Three places in a robot's drive train need a toothed-belt wheel on the end of a hollow shaft. The shaft is 24.98 mm across and gives the wheel 16 mm of length; a 4 × 4 × 12 key, round-ended, stands 1.5 mm out of it at mid-length. The belt has 8 mm pitch, is 12 mm wide, and runs to a wheel with 26 grooves that guides one of its edges. The drive is 1:1. It carries 3.7 N m, 11 at peak, up to about 4400 rpm and in both directions. The wheel must come off for service and must not creep along the shaft. Belt cases leave a radius of 41 mm. With 400 robots a year, 1200 wheels are needed.

For a 1:1 drive I need 26 grooves, which at 8 mm pitch gives a 64.8 mm outside. The belt face is 14.2 wide for the 12 mm belt. The remaining 1.8 mm is a 72 mm rim on one side. One rim is enough, as the partner wheel guards the other edge, and at radius 36 it stays 5 mm inside the case.

The 25 mm bore slides over the shaft with 0.02 of play, so the wheel comes off by hand. The key takes the torque: 11 N m at 12.5 mm is 880 N on 8 × 1.5 mm, or 73 MPa, which C45 bears easily.

An M4 set screw stops any creep. Its thread starts in the bottom of the groove nearly opposite the key, where the screw sinks below the belt's teeth. The wheel is turned, the grooves are milled, and the surface is blackened.

CAD program (build123d, mm):

```python
"""Tube pulley."""

import math
from collections import namedtuple
from functools import cache
from build123d import *

FOREARM = 820
STOCK = 3
PITCH = {3: 0.5, 4: 0.7, 5: 0.8, 6: 1, 8: 1.25, 10: 1.5, 12: 1.75, 16: 2, 20: 2.5}
SEAT = 0.01
SNUG = 0.02
LARGE_PRESS = 0.08
BONDED = 0.02
Motor = namedtuple("Motor", "side flange body length pilot opening circle screw shaft shaft_length key plug stator sockets")  # stator: bore and outside
WRIST_MOTOR = Motor(126, 12, 160, 182, 110, 89, 130, 8, 19, 50, 6, 17, (57, 91), ((-18, 67, 122), (18, 67, 160)))
BULKHEAD_X = -158
REAR_BELTS_X = {"A5": -207, "A4": -189}
A4_SEAT = -428
IDLER_LIP = (38, 2)
BELT_PITCH = 8
PULLEY_TEETH = 26
PULLEY_FACE = 14.2
PULLEY_L = 16
PULLEY_RIM = 72
GROOVE_D = 5.2
GROOVE_DEPTH = 3.6
TIP_R = 0.8
PITCH_R = BELT_PITCH * PULLEY_TEETH / (2 * math.pi)
PULLEY_R = round(PITCH_R - 0.7, 1)
SET_SCREW, SET_SCREW_ANGLE = (4, 10), 90 + 7 * 360 / PULLEY_TEETH  # in the groove opposite the key
SHAFT_D = 12
TUBE_D = 25
KEY = 4
A4_TUBE_D = 40
BEARINGS = {"6001": (12, 28, 8), "6005": (25, 47, 12), "6805": (25, 37, 7), "6903": (17, 30, 7), "6908": (40, 62, 12), "6812": (60, 78, 10), "6824": (120, 150, 16),
            "6905": (25, 42, 9), "HK1210": (12, 16, 10)}
WAYS = {"+X": (1, 0, 0), "-X": (-1, 0, 0), "+Y": (0, 1, 0), "-Y": (0, -1, 0), "+Z": (0, 0, 1), "-Z": (0, 0, -1)}


def facing(way, x=0, y=0, z=0):
    """A frame at x, y, z whose z looks that way; its x is the part's x, or the part's y if it looks along x."""
    return Plane((x, y, z), x_dir=(0, 1, 0) if way[1] == "X" else (1, 0, 0), z_dir=WAYS[way]).location


def polar(r, angle):
    return r * math.cos(math.radians(angle)), r * math.sin(math.radians(angle))


def outline(corners):
    """A polygon through (u, v) or (u, v, corner radius)."""
    with BuildSketch() as sketch:
        with BuildLine():
            Polyline([c[:2] for c in corners], close=True)
        make_face()
        for u, v, radius in (c for c in corners if len(c) > 2):
            fillet(sketch.vertices().sort_by_distance((u, v, 0))[0], radius)
    face = sketch.face()
    return face if face.normal_at().Z > 0 else -face


def turned(profile, at=Location()):
    """A solid of revolution about the frame's z, through (radius, z) or (radius, z, corner radius)."""
    with BuildPart() as piece:
        revolve(Plane.XZ * outline(profile), Axis.Z)
    return at * piece.solid()


def oblong(width, height, radius):
    return outline([(u * width / 2, v * height / 2, radius) for u, v in ((-1, -1), (1, -1), (1, 1), (-1, 1))])


def block(x0, x1, y0, y1, z0, z1):
    return Solid.make_box(x1 - x0, y1 - y0, z1 - z0, Plane((x0, y0, z0)))


def radial(r, angle, z):
    return Rot(0, 0, angle) * facing("+X", r, 0, z)


POINT, JIG_POINT = (math.tan(math.radians(90 - angle / 2)) / 2 for angle in (140, 118))  # length of a drill's point, in diameters
Recess = namedtuple("Recess", "name at d depth above core lead boss", defaults=(0, STOCK + 1, 0, 0, 0))  # core: cast hole; boss: spigot left standing
Flat = namedtuple("Flat", "name at width height above", defaults=(STOCK + 1,))
Drilled = namedtuple("Drilled", "name at d depth above reamed sink point", defaults=(0, False, 0, POINT))
Tapped = namedtuple("Tapped", "name at d depth above pitch through", defaults=(0, 0, 0))  # through: depth of a tap drill that runs on
Arched = namedtuple("Arched", "name at radius half d depth")  # a groove with round ends, half degrees to each side of the frame's x
Channel = namedtuple("Channel", "name at length d depth")  # a straight one along the frame's x, its length between the centres of its ends
DowelSlot = namedtuple("DowelSlot", Channel._fields)  # the same, with both flanks finished to fit a pin


def tap_drill(hole):
    """Diameter and depth of the drill under a thread."""
    pitch = hole.pitch or PITCH[hole.d]
    return round(hole.d - pitch + 0.001, 1), hole.through or hole.depth + 3 * pitch


def removed(f):
    """The metal that a feature takes away."""
    if isinstance(f, Flat):
        return f.at * Solid.extrude(oblong(f.width, f.height, 10), (0, 0, f.above))
    if isinstance(f, Arched):
        with BuildPart() as groove:
            with BuildSketch(Plane.XY.offset(-f.depth)):
                SlotArc(Edge.make_three_point_arc(*[polar(f.radius, a) for a in (-f.half, 0, f.half)]), f.d)
            extrude(amount=f.depth + 1)
        return f.at * groove.part
    if isinstance(f, (Channel, DowelSlot)):
        with BuildPart() as groove:
            with BuildSketch(Plane.XY.offset(-f.depth)):
                SlotCenterToCenter(f.length, f.d)
            extrude(amount=f.depth + 1)
        return f.at * groove.part
    r = f.d / 2
    if isinstance(f, Recess):
        mouth = [(r, -f.lead), (r + f.lead, 0), (r + f.lead, f.above)] if f.lead else [(r, f.above)]
        return turned([(f.boss / 2, -f.depth), (r, -f.depth), *mouth, (f.boss / 2, f.above)], f.at)
    top = f.above + 0.01
    if isinstance(f, Drilled):
        mouth = [(r, r - f.sink / 2), (f.sink / 2 + top, top)] if f.sink else [(r, top)]
        return turned([(0, -f.depth - f.point * f.d), (r, -f.depth), *mouth, (0, top)], f.at)
    d, deep = tap_drill(f)
    return turned([(0, -deep - (POINT if f.d < 16 else JIG_POINT) * d), (d / 2, -deep), (d / 2, -f.depth), (r, -f.depth), (r, top), (0, top)], f.at)


def machine(features):
    """Cuts the features out of the part being built: faces and seats first, then holes."""
    for kinds in ((Flat, Recess), (Drilled, Tapped, Arched, Channel, DowelSlot)):
        if cuts := [removed(f) for f in features if isinstance(f, kinds)]:
            add(cuts, mode=Mode.SUBTRACT, clean=False)


def bearing_seat(name, play=-SNUG):
    """Diameter and depth of the seat for an outer ring."""
    return BEARINGS[name][1] + play, BEARINGS[name][2]


def stepped(outside, inside=(), edge=0.5):
    """A turned profile from steps (diameter, from, to) or cones (diameter, from, to, diameter at the end), with a lead-in on each outer corner."""
    def run(steps):
        return [p for s in steps for p in ((s[0] / 2, s[1]), (s[-1 if len(s) > 3 else 0] / 2, s[2]))]
    ring = run(outside) + (run(inside)[::-1] or [(0, outside[-1][2]), (0, outside[0][1])])
    ring = [Vector(*p) for p, q in zip(ring, ring[1:] + ring[:1]) if p != q]
    profile = []
    for a, b, c in zip(ring[-1:] + ring[:-1], ring, ring[1:] + ring[:1]):
        come, go = (b - a).normalized(), (c - b).normalized()
        sharp = come.cross(go).Z > 0.99 and b.X > 0 and min((b - a).length, (c - b).length) > 2.5 * edge
        profile += [b - come * edge, b + go * edge] if sharp else [b]
    return [(round(p.X, 3), round(p.Y, 3)) for p in profile]


def keyway(width, reach, z0, z1):
    return block(0, reach, -width / 2, width / 2, z0, z1)


A4_PULLEY_L, HUB_LIP = BULKHEAD_X - REAR_BELTS_X["A4"], 3
A4_TUBE_X = (REAR_BELTS_X["A4"] + HUB_LIP + BEARINGS["6805"][2], BULKHEAD_X + BEARINGS["6908"][2], FOREARM + A4_SEAT - 2)
PULLEY_BLANK, HUB_SEAT = [(2 * PULLEY_R, 0, PULLEY_FACE), (PULLEY_RIM, PULLEY_FACE, PULLEY_L)], A4_TUBE_X[0] - REAR_BELTS_X["A4"]
PULLEYS = {"motor": (stepped(PULLEY_BLANK, [(WRIST_MOTOR.shaft, 0, PULLEY_L)]), (WRIST_MOTOR.key, WRIST_MOTOR.shaft / 2 + 2.8)),
           "tube": (stepped(PULLEY_BLANK, [(TUBE_D, 0, PULLEY_L)]), (KEY, TUBE_D / 2 + 1.8)),
           "shaft": (stepped(PULLEY_BLANK, [(SHAFT_D, 0, PULLEY_L)]), (KEY, SHAFT_D / 2 + 1.8)),
           "hub": (stepped([*PULLEY_BLANK, (47, PULLEY_L, A4_PULLEY_L)],
                           [(33, 0, HUB_LIP), (bearing_seat("6805", BONDED)[0], HUB_LIP, HUB_SEAT), (A4_TUBE_D + SEAT - LARGE_PRESS, HUB_SEAT, A4_PULLEY_L)]), None),
           "idler": (stepped(PULLEY_BLANK, [(IDLER_LIP[0], 0, IDLER_LIP[1]), (bearing_seat("6905", -SEAT)[0], IDLER_LIP[1], PULLEY_L)]), None)}
PULLEY_BORES = {"motor": WRIST_MOTOR.shaft, "tube": TUBE_D, "shaft": SHAFT_D}


def set_screw_hole(kind):
    depth = PULLEY_R - PULLEY_BORES[kind] / 2 + 2
    return Tapped("set screw thread", radial(PULLEY_R, SET_SCREW_ANGLE, PULLEY_L / 2), SET_SCREW[0], depth, through=depth + 1.5)


def groove_tip():
    """The middle of the arc that rounds a tooth beside the groove on +y, and where it runs into the pulley's outside."""
    x = GROOVE_D / 2 + TIP_R
    middle = Vector(x, math.sqrt((PULLEY_R - TIP_R) ** 2 - x ** 2))
    return middle, middle.normalized() * PULLEY_R


def belt_groove():
    (middle, out), r, root = groove_tip(), GROOVE_D / 2, PULLEY_R - GROOVE_DEPTH + GROOVE_D / 2
    with BuildSketch() as groove:
        with BuildLine():
            ThreePointArc((-r, root), (0, root - r), (r, root))
            for side in (-1, 1):
                Line((side * r, root), (side * r, middle.Y))
                TangentArc((side * r, middle.Y), (side * out.X, out.Y), tangent=(0, 1))
                Polyline((side * out.X, out.Y), (side * out.X, PULLEY_R + 1), (0, PULLEY_R + 1))
        make_face()
    return groove.face()


@cache
def pulley(kind):
    (profile, key), groove = PULLEYS[kind], belt_groove()
    with BuildPart() as wheel:
        add(turned(profile))
        with BuildSketch():
            with PolarLocations(0, PULLEY_TEETH):
                add(groove)
        extrude(amount=PULLEY_FACE, mode=Mode.SUBTRACT)
        if key:
            add(keyway(*key, 0, PULLEY_L), mode=Mode.SUBTRACT)
            machine([set_screw_hole(kind)])
    return wheel.part


result = pulley('tube')
```
